We need the crosspiece that sits on top of the robot's column and carries both shoulders. Origin: the column's axis, at its top face; x fore and aft, y to the sides.

The column is an 80 × 80 mm profile with M8 end threads at x ±20, y ±20. Each shoulder stands on an upright plate, 90 mm wide in x and 8 mm thick, centred at y ±128. Its lower edge has M4 threads at x ±34, and two 4 mm pins at x ±20 that stand 5 mm proud. Cables up to 5 mm thick rise past the column's sides, between y 45 and 80 on both sides, and cooling air should follow them.

The arm's axis is at y ±250. The worst case there is a moment of 37 N m that bends the crosspiece up or down, with 61 N of arm weight. Fifty a year.

The job is a flat bridge with holes, so it is a plate of aluminium 6061-T6, 10 mm thick, laser cut and then drilled. It is 90 mm wide like the uprights, and 268 mm long, which leaves 2 mm beyond their outer faces.

Two openings of 50 × 66 mm, from y 42 to 108, let cables and air pass right beside the column. They leave a 20 mm strip on each side, and these strips are the weakest section. At y = 42 the moment is 37 + 61 × 0.208 = 50 N m. Two strips of 20 × 10 mm have a modulus of 667 mm³, so the stress is 75 MPa, well below the alloy's yield.

The pins locate the uprights in 4.1 mm holes, while the M4 and M8 screws have normal clearance of 4.5 and 9 mm. The openings' corners have a 12 mm radius to spread the stress.

The model, in CadQuery:

```python
"""Shoulder beam."""

import cadquery as cq


def corners(x, y):
    """The four points at plus and minus x and y."""
    return [(i * x, j * y) for i in (1, -1) for j in (1, -1)]


ARMHOLE_Y = 162
OUTPUT_Z = 24
SEAT_T = 5
HOUSING_FLANGE = 5
PITCH_FACE = ARMHOLE_Y + 4
COLUMN_CORES = corners(20, 20)
CHEEK_W = 90
CHEEK_T = 8
CHEEK_SCREW_X = 34
BEAM_T = 10
DOWEL_X = 20
DOWEL_HOLE = 4.1
CHEEK_Y = PITCH_FACE - OUTPUT_Z - SEAT_T - HOUSING_FLANGE
CLEAR = {2: 2.4, 2.5: 2.9, 3: 3.4, 4: 4.5, 5: 5.5, 6: 6.6, 8: 9}


def cheek_screws():
    return corners(CHEEK_SCREW_X, CHEEK_Y - CHEEK_T / 2)


def cheek_dowels():
    return corners(DOWEL_X, CHEEK_Y - CHEEK_T / 2)


# cable ways
cable_ways = (
    cq.Workplane("XY")
    .pushPoints([(0, 75), (0, -75)])
    .rect(50, 66)
    .extrude(BEAM_T)
    .edges("|Z")
    .fillet(12)
)

beam = (
    cq.Workplane("XY")
    .rect(CHEEK_W, 2 * CHEEK_Y + 4)
    .extrude(BEAM_T)
    .edges("|Z")
    .fillet(4)
    .cut(cable_ways)
)

holes = (
    cq.Workplane("XY")
    .pushPoints(COLUMN_CORES)
    .circle(CLEAR[8] / 2)
    .pushPoints(cheek_screws())
    .circle(CLEAR[4] / 2)
    .pushPoints(cheek_dowels())
    .circle(DOWEL_HOLE / 2)
    .extrude(BEAM_T)
)

result = beam.cut(holes)
```
